- A compass needle balances and turns on the tip of this part, so friction here sets how truly it points.
- Datum: upper face of the compass card, heights upward.
- Below: a post with a blind bore 1.05 mm across, from 1.0 to 3.5 mm above the card.
- Above: a glass jewel with an 80° vee that opens downward and ends in a cup of R0.2. The top of the cup must rest 7.18 mm above the card.
- The needle with cap and jewel weighs about 1.3 g. It turns all round, tilts up to 7°, and drops back 0.6 mm on to the tip whenever the case has been turned over.
- Dry, never oiled; room air and finger damp at assembly.
- Needed: 1,500 a year.

Low friction wants a small contact, and the repeated drops want a hard one that isn't a needle-sharp spike. I give the tip a polished ball of R0.1, half the radius of the jewel's cup, so it settles at the bottom and touches nowhere else.

Behind the ball is a cone of 20° half angle. The jewel's vee has 40°, so the needle could tilt far past 7° before the flanks meet, and the point cannot wedge.

The material is 420 stainless steel, hardened to about 54 HRC, since the point runs dry and must not rust. It is magnetic, but it stands on the needle's own axis and pulls both arms alike. The pin is turned, hardened and ground, but the tip is too fine for the wheel, so it is turned to shape and finished by polishing.

A length of 6.18 mm reaches from the floor of the bore to the cup. The 1 mm shank leaves a film of retaining compound in the post.

CAD program (CadQuery, mm):

```python
"""Pivot pin. The point is too fine for the wheel: it is turned, hardened and then polished.

The pin is drawn point up from z = 0 at its foot, which stands on the floor of the bore, 1.0 mm above the card.
The constants ending in _Z are heights above the underside of the case floor, 2.5 mm below the card's upper face.
"""

from math import cos, radians, sin, tan
import cadquery as cq

FLOOR_T = 2
CARD_T = 0.5
POST_H = 3.5
PIN_D, PIN_SUNK, PIN_TIP_R, PIN_TAPER = 1, 2.5, 0.1, 20  # a polished ball point on a cone of this half angle
NEEDLE_T = 0.4
NEEDLE_Z = 6.8
CAP_H = 3.4
CAP_LIP = 0.3
JEWEL_H = 2.3
JEWEL_VEE = 80
JEWEL_MOUTH = 3
JEWEL_CUP_R = 0.2
CARD_Z = FLOOR_T + CARD_T
CAP_Z = NEEDLE_Z + NEEDLE_T
JEWEL_Z = CAP_Z + CAP_H - CAP_LIP - JEWEL_H
JEWEL_DEPTH = JEWEL_MOUTH / 2 / tan(radians(JEWEL_VEE / 2)) - JEWEL_CUP_R / sin(radians(JEWEL_VEE / 2)) + JEWEL_CUP_R
PIN_Z = CARD_Z + POST_H - PIN_SUNK
PIN_L = round(JEWEL_Z + JEWEL_DEPTH - PIN_Z, 2)
PIN_TIP = (PIN_TIP_R * cos(radians(PIN_TAPER)), PIN_L - PIN_TIP_R * (1 - sin(radians(PIN_TAPER))))
PIN_SHANK_L = PIN_TIP[1] - (PIN_D / 2 - PIN_TIP[0]) / tan(radians(PIN_TAPER))

pin = (
    cq.Workplane("XZ")
    .moveTo(0, 0)
    .lineTo(PIN_D / 2, 0)
    .lineTo(PIN_D / 2, PIN_SHANK_L)
    .lineTo(*PIN_TIP)
    .tangentArcPoint((0, PIN_L), relative=False)
    .close()
    .revolve(360, (0, 0, 0), (0, 1, 0))
)

result = pin
```
